A machine head 1,900 mm wide stands on a carriage, and this foot bolts one of its lower corners down. Taking the head's middle plane and the frame's outer side as datums, the carriage has four M16 bolts at 160 and 270 mm from the plane and at 47.5 and 157.5 mm in from the side. The frame's flange face is 100 mm from the plane, and its underside rests on the carriage. A 15 mm upright rib, flush with the frame's side, will be welded on top, and a second one along the opposite edge. Both are cut away next to the frame, and meet the foot only from 80 and 88 mm beyond the flange face. With the cage's weight left out of account, the drag of the bars that the head pulls along lifts this corner with 6 kN. The yearly need is 120.

A flat sole does this job: 15 mm S235 plate, laser-cut with its holes and welded to the frame. It starts at the flange face and runs 200 out, which leaves 30 beyond the outer bolts. It is 205 wide, so the bolts lie 47.5 from both edges and the pattern is central.

The ribs take the lifting force, and the plate only has to bring it across from the bolts. A bolt is 32.5 from the nearest rib's face. If two bolts took all 6 kN, a 100 mm strip would see 3,000 × 32.5 / 3,750 = 26 MPa. The same distance leaves 17.5 between a 30 mm washer and the rib. The two bolts nearest the frame stand where the ribs are cut away, up to 43 from the end of one; there the sum gives 3,000 × 43 / 3,750 = 34 MPa, still far below the 235 at which S235 yields.

The holes are 20 for M16, so the head can be shifted about 2 mm each way while it is brought onto the line's axis.

The model, in OpenSCAD:

```openscad
// Wide foot. X runs outward from the frame's flange face, 100 from the head's middle plane,
// and Y inward from the frame's side. z = 0 is the middle of the plate's thickness.

$fn = 96;

FOOT_L = 200;
FOOT_T = 15;
WIDE_FOOT = 205;
FOOT_HOLE_D = 20;
FOOT_HOLE_PITCH = 110;
FOOT_HOLE_ROOT = 60;
FOOT_HOLE_SIDE = (WIDE_FOOT - FOOT_HOLE_PITCH) / 2;

linear_extrude(height = FOOT_T, center = true)
    difference() {
        square([FOOT_L, WIDE_FOOT]);
        for (x = [FOOT_HOLE_ROOT, FOOT_HOLE_ROOT + FOOT_HOLE_PITCH],
             y = [FOOT_HOLE_SIDE, WIDE_FOOT - FOOT_HOLE_SIDE])
            translate([x, y])
                circle(d = FOOT_HOLE_D);
    }
```
